A guitarist's floor unit has a rocking pedal. This part is screwed under the unit's steel top and carries the pedal's pivot above it, with its upper portion standing up through the top. 20,000 a year.

Datum: the middle of the pivot axis; x along the axis, y across it, z up.
- The underside of the top is at z = −14. Four M4 screws come down through it at (±6, ±17).
- Two openings in the top, 26 mm long in y, span |x| = 12 to 19.5.
- Two plastic bearing washers push in from outside. Their necks are 9.1 mm in diameter, and their flanges seat at x = ±19.
- A 12 mm spacer tube, 32.9 mm long, fits between the supports and takes the clamping force, up to 850 N.
- The pedal's plate passes 8.5 mm above the axis and rocks 13 degrees one way and 2.4 the other.
- A person standing on the pedal puts 1,000 N on the pivot, downward.

The spacer and the washer flanges leave 2.5 mm for each support, so a U bent from 2.5 mm S355 sheet fits. Its cheeks stand at 16.5 to 19 mm, are 24 mm wide and pass the openings with 1 mm to spare at each side. Their tops taper to 6 mm wide, 7.5 mm above the axis, so the corners clear the pedal's plate as it rocks. The 9 mm holes grip the washers' necks by 0.1 mm.

The web is 48 mm long to reach the screws, which enter nuts clinched into 5.4 mm holes. Each cheek carries 500 N, 11.75 mm outside the screw line. If the whole net width of 37 mm works, that gives 5,875 / 38.8 = 151 MPa against 355. If only the cheek's own 24 mm works, it is 235 MPa, so this needs a test.

A progressive die pierces, notches, bends and parts it. All holes stay over 3.5 mm clear of the 4 mm bends. Zinc plating follows.

The model, in OpenSCAD:

```openscad
/*
Bracket. Its cheeks stand through slots in the unit's top.

z = 0 is the web's upper face, against the underside of the top; the pivot axis is at z = 14.
UPPER_Z, PIVOT_Z and BRACKET_Z are depths below the level pedal's tread.
*/

$fn = 96;
eps = 0.01;

UPPER_Z = 24;
SHEET = 2.5;
BEND_R = 4;
PIVOT_Z = 12.5;
CHEEK_X = 16.5;
CHEEK_HOLE = 9;
BRACKET_L = 48;
BRACKET_W = 25;
BRACKET_CORNER = 3;
CHEEK_W = 24;
BRACKET_Z = UPPER_Z + SHEET;
CHEEK = [
    [CHEEK_W / 2, -SHEET],
    [CHEEK_W / 2, BRACKET_Z - PIVOT_Z],
    [3, BRACKET_Z - PIVOT_Z + 7.5]
];
BRACKET_SCREWS = [for (x = [-6, 6], y = [-17, 17]) [x, y]];
CLINCH_HOLE = 5.4;

axis = BRACKET_Z - PIVOT_Z;

// section across the bends, rounded at its two lower corners
module bend_section(half_width, r, top) {
    hull() {
        for (side = [-1, 1])
            translate([side * (half_width - r), BEND_R])
                circle(r);
        translate([-half_width, BEND_R])
            square([2 * half_width, top - BEND_R]);
    }
}

// the space between the cheeks
module inside() {
    rotate([90, 0, 0])
        linear_extrude(2 * CHEEK_W, center = true)
            bend_section(CHEEK_X, BEND_R, BRACKET_Z + eps);
}

module web() {
    translate([0, 0, -SHEET])
        linear_extrude(SHEET)
            difference() {
                hull() {
                    square([BRACKET_W - 2 * BRACKET_CORNER, BRACKET_L], center = true);
                    square([BRACKET_W, BRACKET_L - 2 * BRACKET_CORNER], center = true);
                }
                for (p = BRACKET_SCREWS)
                    translate(p)
                        circle(d = CLINCH_HOLE);
            }
}

module pivot() {
    translate([0, 0, axis])
        rotate([0, 90, 0])
            cylinder(d = CHEEK_HOLE, h = 4 * CHEEK_X, center = true);
}

module cheeks() {
    difference() {
        intersection() {
            rotate([90, 0, 90])
                linear_extrude(2 * (CHEEK_X + SHEET + eps), center = true)
                    polygon(concat(
                        CHEEK,
                        [for (i = [len(CHEEK) - 1 : -1 : 0]) [-CHEEK[i][0], CHEEK[i][1]]]
                    ));
            rotate([90, 0, 0])
                linear_extrude(CHEEK_W + 2 * eps, center = true)
                    bend_section(CHEEK_X + SHEET, BEND_R + SHEET, BRACKET_Z);
        }
        inside();
    }
}

module bracket() {
    difference() {
        union() {
            cheeks();
            web();
        }
        pivot();
    }
}

bracket();
```
